Every powered joint of the exoskeleton needs a closure on its encoder side. With eight joints and two machines, that is 16 a year.

Datum is the outer face of the joint plate, whose rounded end has a 32 mm radius. The plate's bearing bore is 50.79 mm. The bearing's outer ring lies 2.15 mm below the face and must be kept from moving out. Inside 47 mm diameter are the outer ring's thin seal and the inner ring, which turns against the plate and stands 0.4 mm higher than the outer; neither may be touched. Eight M2.5 threads lie round the bore on a 57.5 mm circle.

The closure also drives the encoder. A coupling flange, 24 mm across, lies level with the plate's face and has two M2.5 threads 19 mm apart. It must follow the plate without slip.

Side thrust is about 220 N. Keep mud and water out.

Three functions share one turned disc: it holds the bearing, shuts the joint and turns the encoder.

A ring-shaped spigot, 47 mm inside and 50.74 outside, reaches 2.15 mm into the bore and meets the outer ring alone. Its 0.05 mm of play centres the cap, but not the coupling: that takes its centre from the encoder's shaft, as its screws have 0.2 mm of room all round. The flange is 64 mm across, level with the plate's rounded end, and 2 mm thick. Eight screws share 220 N, less than 30 N each, so thickness is not a matter of strength.

The middle is closed and raised to 4 mm over a 46 mm diameter. Two 2.9 mm holes there, 19 mm apart, take the coupling's screws, so the encoder's shaft turns with the plate.

Bare faces keep mud out but not water, which creeps in between them and round the two screws in the middle. So the cap is fitted with a thin film of silicone sealant on the flange's seating face, outside the spigot and all round the eight screw holes, and under those two screws' heads. It is a neutral-curing kind, as the acid of the common one attacks metal. The eight screws are tightened while it is wet, to squeeze it out until the flange meets the plate; the spigot stays clean. Whoever takes the cap off wipes the old film away and lays a new one.

It is turned from the spigot's side, so that spigot and seating face run true to each other, and the ten holes are drilled on the mill. 7075-T6 is anodised against the weather.

CAD program (build123d, mm):

```python
"""Outer cap. Fitted with silicone sealant on its seating face, outside the spigot, and under the heads of the two middle screws."""

import math
from collections import namedtuple
from functools import cache
from build123d import *

DOWN = (0, 0, -1)
CUT = Mode.SUBTRACT
BEARING_OD = 50.8
BEARING_RACE = 6.3
BEARING_SPLIT = 44
BEARING_SPAN = 25.4
BEARING_SEAT = BEARING_OD - 0.01
GAP = 19
PLATE = 8.5
DISC_R = 32
CHEEK = GAP / 2 + PLATE
PLAY = 0.05
CAP_FLANGE, CAP_BOSS_D, CAP_BOSS, CAP_PCD, CAP_SCREWS = 2, 46, 4, 57.5, 8
CAP_SPIGOT = CHEEK - (BEARING_SPAN + BEARING_RACE) / 2
ENCODER_SCREWS = 9.5
Boss = namedtuple("Boss", "x y r")  # a round that an outline wraps; r < 0 for a hollow
Drilling = namedtuple("Drilling", "kind at way d depth through mouth pitch core core_depth")


def turn2(point, angle):
    c, s = math.cos(math.radians(angle)), math.sin(math.radians(angle))
    return point[0] * c - point[1] * s, point[0] * s + point[1] * c


def outline(*stops):
    """A face inside stops, taken anticlockwise: a corner (x, y), a rounded corner (x, y, r) or a Boss."""

    def headings(rounds):
        return [math.atan2(b.y - a.y, b.x - a.x) - math.asin((b.r - a.r) / math.dist(a[:2], b[:2])) for a, b in zip(rounds, rounds[1:] + rounds[:1])]

    def rim(boss, heading):
        return boss.x + boss.r * math.sin(heading), boss.y - boss.r * math.cos(heading)

    rounds = [s if isinstance(s, Boss) else Boss(s[0], s[1], 0) for s in stops]
    ways = headings(rounds)
    for k, stop in enumerate(stops):
        if len(stop) == 3 and not isinstance(stop, Boss):
            bend = math.remainder(ways[k] - ways[k - 1], math.tau)
            r, middle = math.copysign(stop[2], bend), ways[k - 1] + bend / 2
            rounds[k] = Boss(stop[0] - r * math.sin(middle) / math.cos(bend / 2), stop[1] + r * math.cos(middle) / math.cos(bend / 2), r)
    edges = []
    for k, boss in enumerate(rounds):
        if boss.r:
            bend = math.copysign((math.copysign(1, boss.r) * (ways[k] - ways[k - 1])) % math.tau, boss.r)
            edges.append(Edge.make_three_point_arc(*(rim(boss, ways[k - 1] + bend * f) for f in (0, 0.5, 1))))
        a, b = rim(boss, ways[k]), rim(rounds[(k + 1) % len(rounds)], ways[k])
        if math.dist(a, b) > 1e-6:
            edges.append(Edge.make_line(a, b))
    return Face(Wire(edges))


def spin(*profile, mode=Mode.ADD):
    """Revolves (diameter, z) corners about z, and hands them back for the lathe."""
    revolve(Plane.XZ * outline(*((d / 2, z) for d, z in profile)), Axis.Z, mode=mode)
    return profile


def clear(at, way, d, depth, mouth=0):
    return Drilling("drill", at, way, d, depth, True, mouth, 0, d, depth)


@cache
def hole_shape(kind, d, depth, through, mouth, core, core_depth):
    corners = [(0, 0), (max(mouth, d) / 2, 0)] + [(d / 2, (mouth - d) / 2)] * (mouth > d) + [(d / 2, depth)]
    corners += [(core / 2, depth), (core / 2, core_depth)] * (core_depth > depth)
    corners += [(0, core_depth + (0 if through or kind == "bore" else core / 2 * math.tan(math.radians(20))))]
    return Solid.revolve(Plane.XZ * outline(*dict.fromkeys(corners)), 360, Axis.Z)


def finished(builder, holes=(), profile=None):
    """Drills the holes. The piece keeps them, its undrilled blank and its turned profile for the machines."""
    blank = builder.part
    if holes:
        add([Plane(h.at, z_dir=h.way) * hole_shape(h.kind, h.d, h.depth, h.through, h.mouth, h.core, h.core_depth) for h in holes], mode=CUT)
    piece = builder.part
    piece.blank, piece.holes, piece.profile = blank, list(holes), profile
    return piece


def cap_circle(x=0, y=0):
    return [(x + u, y + v) for u, v in (turn2((CAP_PCD / 2, 0), (k + 0.5) * 360 / CAP_SCREWS) for k in range(CAP_SCREWS))]


def bearing_cap(hole, more_holes):
    """Its spigot bears on the outer ring only."""
    spigot, inside = BEARING_SEAT - PLAY, BEARING_SPLIT + 3
    with BuildPart() as cap:
        profile = spin(
            (hole, 0), (inside, 0), (inside, -CAP_SPIGOT), (spigot - 0.6, -CAP_SPIGOT), (spigot, 0.3 - CAP_SPIGOT), (spigot, 0), (2 * DISC_R, 0), (2 * DISC_R, CAP_FLANGE - 0.4),
            (2 * DISC_R - 0.8, CAP_FLANGE), (CAP_BOSS_D, CAP_FLANGE), (CAP_BOSS_D, CAP_BOSS - 0.6), (CAP_BOSS_D - 1.2, CAP_BOSS), (hole, CAP_BOSS))
        return finished(cap, [clear((*p, CAP_FLANGE), DOWN, 2.9, CAP_FLANGE) for p in cap_circle()] + more_holes, profile)


result = bearing_cap(0, [clear((x, 0, CAP_BOSS), DOWN, 2.9, CAP_BOSS) for x in (-ENCODER_SCREWS, ENCODER_SCREWS)])
```
